- Holds two cables where they come up out of a robot's turret and turn level.
- Datum: midway between two M6 threads, 20 mm apart along x, on top of the turret's deck cover. The threads are in the turret itself, under the 1.9 mm cover. z is up.
- Power trunk: 25 mm, runs along x, its centre at y = -52, z = 54.
- Weld lead: 17 mm, parallel to it, its centre at y = -20.5, z = 54.
- Each sits in a steel P-clip with a tab that hangs down and takes an M5 screw, 21.5 mm below the trunk's centre and 17.5 mm below the lead's. The clips stand at x = +8 and x = -8.
- Allow 100 N of pull at cable height, in any direction, as the joint twists the cables.
- The deck screws must be reachable with both cables fitted.
- Spatter and dust. 200 a year.

The two cables leave a narrow gap between them, so one upright plate can carry a clip on each face. It is laser cut from 6.35 mm S235, 44 mm wide, and bent once into an L with a 7 mm inner radius. Painted steel stands the spatter.

The upright is 62 mm high, which backs both clips. A 100 N pull at 54 mm gives 5.4 N m, and the section of 44 x 6.35² / 6 = 296 mm³ sees 18 MPa.

The M5 threads are cut straight into the plate. It holds 6 mm of thread, so no nut is needed on the far side, where the other cable lies.

The foot runs 41 mm forward of the upright, with two 6.6 mm holes 31 mm out. There the M6 heads clear the lead's clip, and a key reaches them from above.

The part in CadQuery (millimetres):

```python
"""Harness bridge. The brief's datum lies at (-104, 31, 292) here; the axes run the same way."""

import cadquery as cq

CLEARANCE = {3: 3.4, 4: 4.5, 5: 5.5, 6: 6.6, 8: 9, 10: 11, 12: 13.5, 16: 18}

T6 = 6.35
DECK = 292
TRUNK_D = 25
LEAD_D = 17
BRIDGE_SCREWS = [(-10, 0), (10, 0)]
BRIDGE_CLIPS = [(-96, 346 - TRUNK_D / 2 - 9), (-112, 346 - LEAD_D / 2 - 9)]
BEND = 7  # inner bend radius

# The bent sheet
bridge = (
    cq.Workplane("YZ", origin=(-126, 0, 0))
    .moveTo(-T6, 354)
    .lineTo(-T6, DECK + BEND + T6)
    .tangentArcPoint((BEND + T6, -BEND - T6))
    .lineTo(41, DECK)
    .lineTo(41, DECK + T6)
    .lineTo(BEND, DECK + T6)
    .tangentArcPoint((-BEND, BEND))
    .lineTo(0, 354)
    .close()
    .extrude(44)
)

# Clearance holes
screw_holes = (
    cq.Workplane("XY", origin=(-104, 31, DECK))
    .pushPoints(BRIDGE_SCREWS)
    .circle(CLEARANCE[6] / 2)
    .extrude(T6)
)

# Tapped holes for the clips' M5 screws
clip_holes = cq.Workplane("XZ").pushPoints(BRIDGE_CLIPS).circle(5 / 2).extrude(T6)

result = bridge.cut(screw_holes).cut(clip_holes)
```
